- Keeps spilled coffee and water on a robot's deck from running in under the case of its espresso machine, where mains parts stand.
- Deck: flat, smooth stainless steel.
- Case: an upright wall 4 mm thick, whose lower edge is held 2 mm above the deck by a frame inside. Its outline is 208 x 160 mm, with the two front corners rounded to 42 mm and the two rear ones square.
- The case is lifted off for service and must seal again afterwards.
- Warm, wet and wiped daily. It shows as a thin line round the case.
- 20 a year.

The frame fixes the gap at 2 mm, so the gasket's thickness alone sets the squeeze. I take 3 mm closed-cell foam: it is pressed by a third, which seals along the whole edge and still springs back when the case is lifted. Open cells would soak up the coffee.

It is one ring without joints, cut from sheet, as a joint would be the first place to leak. The band is 5 mm wide and stands 0.5 mm past the 4 mm wall on both sides, so the edge still lands on foam if the case is set down slightly off. More width outside would only collect dirt.

Bonded to the deck, it stays in place when the case comes off.

The part in CadQuery (millimetres):

```python
"""Case gasket."""

import cadquery as cq

FIT_GAP = 0.5
CASE_X = (-150, 58)
CASE_W = 160
CASE_R = 42
CASE_T = 4
GASKET_T = 3


def case_plan(inset=0):
    return (
        cq.Sketch()
        .push([(sum(CASE_X) / 2, 0)])
        .rect(CASE_X[1] - CASE_X[0] - 2 * inset, CASE_W - 2 * inset)
        .reset()
        .vertices("<X")
        .fillet(CASE_R - inset)
        .reset()
    )


# closed-cell foam that keeps spills from under the case
opening = cq.Workplane("XY").placeSketch(case_plan(CASE_T + FIT_GAP)).extrude(GASKET_T)
gasket = cq.Workplane("XY").placeSketch(case_plan(-FIT_GAP)).extrude(GASKET_T).cut(opening)

result = gasket
```
